An air pipe and a sensor cable run along the rear of a rotary table's iron bed, where chips, coolant and clamping tools would damage them. A guard is to cover them.

Datum: the bed's vertical rear face, the mill's table below it, and the middle of the bed's length.
- Pipe, cable and their clips fill the space from 34 to 54.1 mm height, and stand out up to 17.1 mm from the bed.
- The pipe starts to bend upward 439 mm to each side of the middle.
- The bed's face is flat up to 76 mm height. It has M5 threads at 65 mm height, in the middle and 423 mm to each side.
- Pockets for toe clamps begin 488 mm from the middle and must stay free.
- Coolant that gets in must run out.
- The guard comes off from the rear for service.
- Output: 50 a year.

I fold one strip of 1.52 mm stainless sheet into a channel that uses the bed as its back wall. A 16 mm flange lies on the bed above the lines and takes three M5 screws. From it the sheet turns outward, down and back under the lines: three bends, each 2 mm inside.

The room inside is 18.5 mm deep and 21 mm high. The cable's clips stand out 17.1 mm, so 1.4 mm remain.

The foot stops 3 mm short of the bed. Coolant leaves through that slot, while most chips stay out. The turned-back foot also stiffens the front wall over the 423 mm between screws.

At 862 mm long, the duct ends 431 mm from the middle, just before the pipe bends upward and well short of the clamp pockets. Its ends stay open for pipe and cable.

304 needs no paint under coolant. Edges are broken by 0.3 mm, because hands work here when the table is clamped, and brushed with the face.

The part in FreeCAD (millimetres):

```python
"""Duct. Guards the air pipe and the sensor cable along the bed.

x = 0 is the middle of the bed's length, z = 0 the mill's table. The bed's rear face lies at y = 167, and +y points away from it.
"""

from math import cos, radians, sin

import FreeCAD as App
import Part
from FreeCAD import Vector

HALF_W = 167  # half the bed's width: its rear face
SHEET, SHEET_BREAK = 1.52, 0.3  # the stainless covers; their cut edges are brushed off
BEND_R = 2
HOOD_MID = HALF_W + SHEET / 2
DUCT_X, DUCT_TOP, DUCT_STEP, DUCT_Z, DUCT_OUT, DUCT_SCREW_X = 431, 72, 56, 32, 20, 423
CLEAR = {3: 3.4, 4: 4.5, 5: 5.5, 6: 6.6, 8: 9, 10: 11, 12: 13.5, 16: 17.5}
REAR = Vector(0, 1, 0)


def polar(r, angle):
    """A step in the (y, z) plane."""
    return Vector(0, r * cos(radians(angle)), r * sin(radians(angle)))


DUCT_HOLES = [Vector(k * DUCT_SCREW_X, HALF_W, (DUCT_TOP + DUCT_STEP) / 2 + 1) for k in (-1, 0, 1)]


def folded(start, heading, steps, t=SHEET):
    """Section of a sheet whose middle runs from start. A step is a straight length or (angle to the left, inside radius)."""
    edges = []
    ends = []
    for side in (t / 2, -t / 2):
        way = heading
        first = at = start + polar(side, way + 90)
        for step in steps:
            if isinstance(step, tuple):
                angle, r = step[0], (step[1] + t / 2) * (1 if step[0] > 0 else -1) - side
                centre = at + polar(r, way + 90)
                middle = centre + polar(r, way - 90 + angle / 2)
                end = centre + polar(r, way - 90 + angle)
                edges.append(Part.Arc(at, middle, end).toShape())
                way += angle
            else:
                end = at + polar(step, way)
                edges.append(Part.LineSegment(at, end).toShape())
            at = end
        ends.append((first, at))
    for a, b in zip(*ends):
        edges.append(Part.LineSegment(a, b).toShape())
    return Part.Face(Part.Wire(Part.sortEdges(edges)[0]))


def sheet_holes(cover, places, d, t=SHEET):
    return cover.cut([Part.makeCylinder(d / 2, t + 3, p - REAR * 2, REAR) for p in places])


def break_edges(cover, size=SHEET_BREAK):
    """Both edges of a sheet's cut outline; a size of 0 leaves them as cut."""
    if not size:
        return cover
    cuts = [f for f in cover.Faces if f.Area < SHEET * f.OuterWire.Length / 2]
    return cover.makeChamfer(size, [e for f in cuts for e in f.Edges if abs(e.Length - SHEET) > 0.001])


edge = SHEET_BREAK

bend = BEND_R + SHEET
steps = [DUCT_TOP - DUCT_STEP - BEND_R, (90, BEND_R), DUCT_OUT - 2 * bend, (-90, BEND_R), DUCT_STEP - DUCT_Z - 2 * bend, (-90, BEND_R), DUCT_OUT - bend - 3]
duct = folded(Vector(-DUCT_X, HOOD_MID, DUCT_TOP), -90, steps).extrude(Vector(2 * DUCT_X, 0, 0))
duct = break_edges(duct, edge)
duct = sheet_holes(duct, DUCT_HOLES, CLEAR[5])

result = duct
Part.show(result)
```
